Please design the plate that carries a test stand's two motor sockets and its earth stud, on the rear of a cast upright.

The upright has a recess of 86 x 150 mm, 2 mm deep, with 9 mm corner radii. From its centre, six M4 threads lie at x ±35 and y −60, 0 and 60. Behind it is a window of 56 x 120 mm, through which everything on the plate must pass.

- Larger socket: body 28.6 mm, flange 33.3 mm square, four M3 screws on a 27 mm square.
- Smaller socket: body 25.4 mm, flange 31 mm square, four M3 screws on a 24.6 mm square.
- Earth: M5 screw from behind, with nuts and a 10 mm washer in front.

The sockets' screws enter from the front, with no access for nuts behind. The plate takes the push and pull of plugs by hand. Indoors; 30 a year.

A flat plate is enough: the upright supports its whole rim, and only hands load it. I laser-cut it from 5052-H32 sheet, then drill and tap it in a jig.

It measures 84 x 148 mm with 8 mm corners, 1 mm inside the recess all round. At 3 mm thick it stands 1 mm proud of the casting, and an M3 thread gets six turns, so the sockets need no nuts behind.

The sockets sit on the centre line at y 32 and −28. Both bodies then fall well inside the window, and 60 mm between centres gives fingers room to turn a plug's ring. The flanges leave almost 28 mm between them. The earth screw goes there, at y 2, with over 8 mm from its washer to either flange, and short earth leads reach both sockets.

The body holes are 0.5 mm larger than the shells, so the M3 screws alone locate them.

CAD program (build123d, mm):

```python
"""Power panel."""

from collections import namedtuple
from build123d import *

PITCH = {2: 0.4, 3: 0.5, 4: 0.7, 5: 0.8, 6: 1, 8: 1.25, 12: 1.75}
CLEARANCE = {3: 3.4, 4: 4.5, 5: 5.5, 6: 6.6, 8: 9}
COUNTERBORE = {3: 6, 4: 7.5, 5: 10, 6: 11, 8: 14}
PANEL_W, PANEL_H, PANEL_T, PANEL_R = 84, 148, 3, 8
PANEL_SCREWS = [(x, y) for x in (-35, 35) for y in (-60, 0, 60)]
SOCKETS = [(0, 32), (0, -28)]
Shell = namedtuple("Shell", "insert d flange pitch flange_t front amps rings")
SHELLS = {  # MIL-DTL-26482, in four shell sizes, so that no plug fits another's socket
    "Tilt motor socket": Shell("18-8", 28.6, 33.3, 27, 1.6, 11.4, 23, ((16, 7), (0, 1))),
    "Spin motor socket": Shell("16-8", 25.4, 31, 24.6, 1.6, 11.4, 13, ((13, 7), (0, 1))),
    "User socket": Shell("20-41", 31.8, 36.5, 29.4, 2.4, 14.3, 7.5, ((21, 20), (14, 14), (7, 6), (0, 1))),
    "Rack socket": Shell("14-19", 22.2, 28.6, 23, 1.6, 11.4, 7.5, ((13, 12), (6.5, 6), (0, 1))),
}
SOCKET_PLAY = 0.5
DOWN = (Align.CENTER, Align.CENTER, Align.MAX)
Holes = namedtuple("Holes", "kind size face spots depth sink through pitch", defaults=(0, False, 0))


def tapped(size, face, spots, depth, through=False, pitch=0):
    return Holes("tap", size, face, spots, depth, 0, through, pitch or PITCH[size])


def screwed(size, face, spots, depth, sink=0):
    """Clearance holes, counterbored by sink."""
    return Holes("screw", size, face, spots, depth, sink, True)


def drilled(size, face, spots, depth, through=True):
    return Holes("drill", size, face, spots, depth, 0, through)


def drilled_depth(holes):
    """A blind hole is drilled on past its thread or its reamed length."""
    return holes.depth + (0 if holes.through else {"tap": 2.5 * holes.pitch, "ream": 1}.get(holes.kind, 0))


def drill_size(holes):
    return {"tap": holes.size - holes.pitch, "screw": CLEARANCE.get(holes.size), "drill": holes.size, "ream": holes.size - 0.2}[holes.kind]


def drill(table):
    """Sinks a table of holes into the part that is being built."""
    for holes in table.values():
        steps = [(CLEARANCE[holes.size] if holes.kind == "screw" else holes.size, holes.depth + 0.5 * holes.through)]
        if drilled_depth(holes) > holes.depth:
            steps.append((drill_size(holes), drilled_depth(holes)))
        if holes.sink:
            steps.append((COUNTERBORE[holes.size], holes.sink))
        with Locations(*(holes.face * Pos(*spot) for spot in holes.spots)):
            for d, depth in steps:
                Cylinder(d / 2, depth, align=DOWN, mode=Mode.SUBTRACT)


def top(z):
    return Plane.XY.offset(z)


EARTH_AT = (0, 2)
POWER_SOCKETS = list(SHELLS)[:2]


def socket_screws(name):
    return [(x * SHELLS[name].pitch / 2, y * SHELLS[name].pitch / 2) for x in (-1, 1) for y in (-1, 1)]


def panel_holes(sockets):
    return {"yoke": screwed(4, top(PANEL_T), PANEL_SCREWS, PANEL_T),
            **{name: drilled(SHELLS[name].d + SOCKET_PLAY, top(PANEL_T), [at], PANEL_T) for name, at in zip(sockets, SOCKETS)},
            "socket screws": tapped(3, top(PANEL_T), [(a + x, b + y) for name, (a, b) in zip(sockets, SOCKETS) for x, y in socket_screws(name)], PANEL_T, True)}


POWER_PANEL_HOLES = {**panel_holes(POWER_SOCKETS), "earth": screwed(5, top(PANEL_T), [EARTH_AT], PANEL_T)}
holes = POWER_PANEL_HOLES

with BuildPart() as plate:
    with BuildSketch():
        RectangleRounded(PANEL_W, PANEL_H, PANEL_R)
    extrude(amount=PANEL_T)
    drill(holes)

result = plate.part
```
